We need a replaceable guide where a 1.5 mm steel rope leaves a spring reel. Datum: the axis and end face of the outlet tube.

The tube is ABS, 17.5 outside, with a 13.5 bore that narrows slightly inwards. It has a window 3.9 long and 3.4 wide in its underside, centred 5.25 behind the face. The drum's axis lies 63 behind the face and 32 to the right, seen from outside with the window down, square to the tube. The rope comes off at radius 50.75, on the far side from that axis, so it arrives at 27°. It wanders 5.7 mm each way along the drum's axis.

Outside, it may leave up to 12° towards the drum-axis side, as the reel leans. Pull: 68 N, proof 490 N. A rubber bumper, nose radius 8 mm, strikes the guide on each return. Bend diameter: 27 mm or more. 20,000 a year, plus spares, fitted without tools. The rope is led through the guide before a 6.5 mm ferrule is swaged on its outer end, so a spare goes in when the rope is changed.

PA6 slides well on steel rope, is cheap to replace and is springy enough for a snap. The rope turns through 27° over a bell 30 mm across, 20 rope diameters. The proof pull loads it with 2 x 490 x sin 13.4° = 227 N.

The throat is a slot, 3 mm wide and 9.2 mm tall, so the rope can follow the drum's groove up and down. Inwards it is open on the side from which the rope arrives; outwards the other side flares to clear a leaning rope.

The shank is 13.3 mm across and 19 mm long. A 0.6 mm barb underneath snaps into the window. Flats on both sides of the shank give the tube room to go oval while the barb passes. The 16.5 mm flange rests on the tube's end and carries the bumper's blows in a dished seat. Two pins meeting at the throat and one slide for the barb make the mould.

The part in FreeCAD (millimetres):

```python
"""Rope guide. The rope bends over a bell of 20 rope diameters, in a slot along which it follows the drum's groove.

The origin is on the tube's axis at its end face. Z points out of the tube, -X to its underside and -Y to the drum-axis side.
"""

from math import sin, sqrt, tan

import FreeCAD as App
import Part
from FreeCAD import Vector

PLAY = 0.2
OUTLET_X = -63
OUTLET_BORE = 13.5
GUIDE_D, GUIDE_T = 16.5, 2
GUIDE_L, GUIDE_MOUTH, GUIDE_FLATS = 19, 10, (-3.7, 5)
THROAT_W, THROAT_H, THROAT_DEPTH, BELL_R = 3, 9.2, 11.5, 15
BARB_AT, BARB_L, BARB_W, BARB_H = 3.5, 3.5, 3, 0.6
BUMPER_DOME = 8
DOME_X = OUTLET_X - GUIDE_T - sqrt(BUMPER_DOME ** 2 - GUIDE_MOUTH ** 2 / 4)

X, Y, Z = Vector(1, 0, 0), Vector(0, 1, 0), Vector(0, 0, 1)


def section(*corners, across=X):
    """A closed outline through (u, v) corners, u along across and v along Z; a third number rounds that corner."""
    points = [across * c[0] + Z * c[1] for c in corners]
    bends = []
    for i, (corner, p) in enumerate(zip(corners, points)):
        if len(corner) == 2:
            bends.append((p,))
            continue
        r = corner[2]
        a = (points[i - 1] - p).normalize()
        b = (points[(i + 1) % len(points)] - p).normalize()
        half = a.getAngle(b) / 2
        middle = p + (a + b).normalize() * (r / sin(half) - r)
        bends.append((p + a * (r / tan(half)), middle, p + b * (r / tan(half))))
    edges = []
    for i, bend in enumerate(bends):
        edges.append(Part.LineSegment(bends[i - 1][-1], bend[0]).toShape())
        if len(bend) == 3:
            edges.append(Part.Arc(*bend).toShape())
    return Part.Face(Part.Wire(edges))


def extrude_both(face, way):
    """The face extruded by way to either side."""
    return face.translated(way * -1).extrude(way * 2)


def revolve(face):
    """The face turned fully around the Z axis."""
    return face.revolve(Vector(0, 0, 0), Z, 360)


shank_r, throat_r, side = (OUTLET_BORE - PLAY) / 2, THROAT_H / 2, THROAT_W / 2
near, far = GUIDE_FLATS

passage = extrude_both(
    section((-GUIDE_MOUTH, GUIDE_T), (near + 0.5, GUIDE_T, 2), (-side, -THROAT_DEPTH, BELL_R), (near + 1.2, -GUIDE_L), (shank_r, -GUIDE_L),
            (side - 0.2, -THROAT_DEPTH), (far - 1.3, GUIDE_T, 1.5), (GUIDE_MOUTH, GUIDE_T), (0, GUIDE_D), across=Y), X * GUIDE_D)
passage = passage.fuse(Part.makeBox(2 * GUIDE_D, shank_r, GUIDE_L - THROAT_DEPTH + 2, Vector(-GUIDE_D, 0, -GUIDE_L)))
passage = passage.cut(Part.makeCylinder(BELL_R, 2 * GUIDE_D, Vector(-GUIDE_D, side + BELL_R, -THROAT_DEPTH), X)).removeSplitter()
passage = passage.common(revolve(
    section((0, GUIDE_T), (GUIDE_MOUTH / 2 + 0.5, GUIDE_T), (throat_r + 0.2, 0, 4), (throat_r, -THROAT_DEPTH, BELL_R),
            (throat_r + 1.15, -GUIDE_L), (0, -GUIDE_L))))

shank = revolve(section((0, 0), (shank_r, 0), (shank_r - 0.2, -GUIDE_L, 0.3), (0, -GUIDE_L)))
# the flats let the outlet go oval while the barb passes
flats = extrude_both(section((near - 0.6, 0), (near, -GUIDE_L), (far - 0.2, -GUIDE_L), (far, 0), across=Y), X * GUIDE_D)
barb = extrude_both(
    section((1 - shank_r, -BARB_AT), (-shank_r - BARB_H, -BARB_AT), (-shank_r - BARB_H, -BARB_AT - 0.6), (0.3 - shank_r, -BARB_AT - BARB_L),
            (1 - shank_r, -BARB_AT - BARB_L)), Y * (BARB_W / 2))
head = revolve(section((0, 0), (GUIDE_D / 2, 0), (GUIDE_D / 2 - 0.1, GUIDE_T, 0.8), (0, GUIDE_T)))

guide = shank.common(flats).fuse(barb).fuse(head).removeSplitter()
guide = guide.cut(passage)
guide = guide.cut(Part.makeSphere(BUMPER_DOME, Vector(0, 0, OUTLET_X - DOME_X)))  # the bumper's seat

result = guide.removeSplitter()
Part.show(result)
```
